Eight posts keep the two decks of a small aircraft 30 mm apart and tie them together. An M3 screw enters each end on the post's axis, by 5.5 mm at the top and up to 6.5 mm at the bottom, and is tightened to 0.6 N m, which pulls about 1,000 N; a camera plate stands 5.5 mm from the axis of the nose posts, and soft sleeves are pushed down over the full length of the tail posts. They work in rain against carbon-fibre decks, and 4,800 are needed a year.

Screw tension is the main load. A 5.5 mm round post leaves 16.7 mm² round an M3 thread, so 1,000 N gives 60 MPa, which 6061-T6 aluminium bears easily at little weight. The post also stays 2.75 mm clear of the camera plate.

It is turned from bar, 30 mm long, and drilled and tapped from both ends. The thread is 8 mm deep, 1.5 mm more than the longest screw reaches, and the drill goes to 10.5 mm to give the tap room. About 8 mm in the middle stays solid.

The outside is smooth, with no hexagon or step, so that soft sleeves slide down and grip all round. Both rims have a 0.2 mm chamfer. Black anodising insulates the aluminium from the carbon, which would otherwise corrode it in the wet.

The part in CadQuery (millimetres):

```python
"""Standoff. Tapped M3 at both ends."""

import math
import cadquery as cq

STANDOFF_L = 30
M3, M3_PITCH = 3, 0.5
STANDOFF_D, STANDOFF_CHAMFER = 5.5, 0.2
THREAD_LEAD_IN, THREAD_DEPTH = 0.2, 8
CORE_D, DRILL_DEPTH, DRILL_ANGLE = M3 - M3_PITCH, 10.5, 140

point = CORE_D / 2 / math.tan(math.radians(DRILL_ANGLE / 2))
bore = [
    (0, 0), (M3 / 2 + THREAD_LEAD_IN, 0), (M3 / 2, THREAD_LEAD_IN), (M3 / 2, THREAD_DEPTH),
    (CORE_D / 2, THREAD_DEPTH), (CORE_D / 2, DRILL_DEPTH), (0, DRILL_DEPTH + point),
]
tapped_hole = cq.Workplane("XZ").polyline(bore).close().revolve(360, (0, 0, 0), (0, 1, 0))

standoff = (
    cq.Workplane("XY")
    .circle(STANDOFF_D / 2)
    .extrude(STANDOFF_L)
    .edges("%CIRCLE")
    .chamfer(STANDOFF_CHAMFER)
    .cut(tapped_hole)
    .cut(tapped_hole.mirror("XY", (0, 0, STANDOFF_L / 2)))
)

result = standoff
```
